This rod carries the thrust of an air cylinder to a clamp link: 3,118 N pushing, 2,803 N pulling and 35 N sideways at a 10 mm link pin, plus stop blows of about 13 kN. With the rod in, and measured from the cylinder's front face, the pin lies 49 mm forward, a 20 mm rod seal and bush work between 1 and 23 mm inward, and a 3 mm plate with a 14.2 mm hole starts at 74 mm, followed by a piston with a 14 mm bore that ends at 103.5 mm in a 90° countersink, 19 mm wide. The stroke is 50.5 mm, the piston joint must be airtight and never work loose, weld dust settles on the exposed length, and 3,000 are made a year.

Seal and bush want a hard, smooth surface, so the rod is C45, turned, ground, hard chromed and polished. It is 163 mm long, with 60 mm outside when retracted. The last 29 mm are turned to 19 mm; they never reach the seal.

The pin hole is 11 mm from the tip and countersunk on both sides. It leaves 4.5 mm of steel on each side, about 99 mm² in all, so the full pull gives 28 MPa. At the front stop the moving load drags on the pin, and a 13 kN blow gives 131 MPa here, under half of the 305 MPa at which normalised C45 yields.

At the other end a shoulder pushes on the plate and a ground 14.04 mm spigot is pressed through the piston, which makes the joint airtight. The spigot's end is then swaged into the countersink to 18 mm, and stays 0.5 mm below the piston's face so that it never strikes the stop. A nut could work loose and would need length. The undercut behind the shoulder is 13.5 mm across; a 13 kN blow pulls it at 91 MPa.

CAD program (OpenSCAD, mm):

```openscad
// Rod. z = 0 is the tip. The spigot's end is spread into the piston's countersink.

$fn = 96;
eps = 0.01;

BREAK = 0.4;
STROKE = 50;  // held to +1/0, so the stops stand in the middle of that
STROKE_OVER = 0.5;
LEAD_ANGLE = 30;
COLLAR_AT = 6.5;
LIP_AT = 109.5;
TRAVEL = STROKE + STROKE_OVER;
COVER_T = 4.5;
COVER_PAD_H = 1.5;
HUB_L = 17;
ROD_D = 20;
ROD_PLAY = 0.1;  // the chrome takes 0.04 of the play
ROD_OUT = 60;
ROD_END_D = 19;
ROD_END_L = 29;
ROD_CHAMFER = 1;
PIN_D = 10;  // H7, for an m6 dowel pin
PIN_HOLE_AT = 11;
PIN_SINK_D = 14;
PIN_SINK_ANGLE = 60;
SPIGOT_D = 14;  // ground, and airtight in the piston
SPIGOT_PRESS = 0.04;
UNDERCUT_D = 13.5;
UNDERCUT_W = 1.5;
SWAGE_D = 18;
SWAGE_SINK = 0.5;
SWAGE_HOLLOW_D = 11.2;
SWAGE_HOLLOW_L = 3;
PISTON_REAR = LIP_AT - COVER_T - COVER_PAD_H;
PISTON_FRONT = COLLAR_AT + HUB_L + TRAVEL;
SHOULDER_AT = ROD_OUT + PISTON_FRONT;
ROD_L = ROD_OUT + PISTON_REAR - SWAGE_SINK;

swaged = true;

end = ROD_END_D / 2;
shank = (ROD_D - ROD_PLAY) / 2;
spigot = (SPIGOT_D + SPIGOT_PRESS) / 2;
lead_in = (shank - end) / tan(LEAD_ANGLE);

module turned_rod() {
    rotate_extrude()
        polygon([
            [0, 0], [end - ROD_CHAMFER, 0], [end, ROD_CHAMFER],
            [end, ROD_END_L - lead_in], [shank, ROD_END_L],
            [shank, SHOULDER_AT], [UNDERCUT_D / 2, SHOULDER_AT],
            [UNDERCUT_D / 2, SHOULDER_AT + UNDERCUT_W], [spigot, SHOULDER_AT + UNDERCUT_W],
            [spigot, ROD_L - BREAK], [spigot - BREAK, ROD_L], [0, ROD_L]
        ]);
}

// Cross hole along y, countersunk at both ends
module pin_hole() {
    slope = tan(PIN_SINK_ANGLE / 2);
    sink_l = (PIN_SINK_D - PIN_D) / 2 / slope;
    mouth = PIN_SINK_D / 2 + eps * slope;
    translate([0, 0, PIN_HOLE_AT])
        rotate([90, 0, 0])
            rotate_extrude()
                polygon([
                    [0, -end - eps], [mouth, -end - eps], [PIN_D / 2, -end + sink_l],
                    [PIN_D / 2, end - sink_l], [mouth, end + eps], [0, end + eps]
                ]);
}

module swage() {
    rotate_extrude()
        polygon([
            [0, ROD_L - SWAGE_HOLLOW_L], [SPIGOT_D / 2, ROD_L - SWAGE_HOLLOW_L],
            [SPIGOT_D / 2, ROD_L - (SWAGE_D - SPIGOT_D) / 2],
            [SWAGE_D / 2, ROD_L], [0, ROD_L]
        ]);
}

module swage_hollow() {
    h = SWAGE_HOLLOW_L + eps;
    translate([0, 0, ROD_L - SWAGE_HOLLOW_L])
        cylinder(h = h, r1 = 0, r2 = SWAGE_HOLLOW_D / 2 * h / SWAGE_HOLLOW_L);
}

difference() {
    union() {
        turned_rod();
        if (swaged) swage();
    }
    pin_hole();
    if (swaged) swage_hollow();
}
```
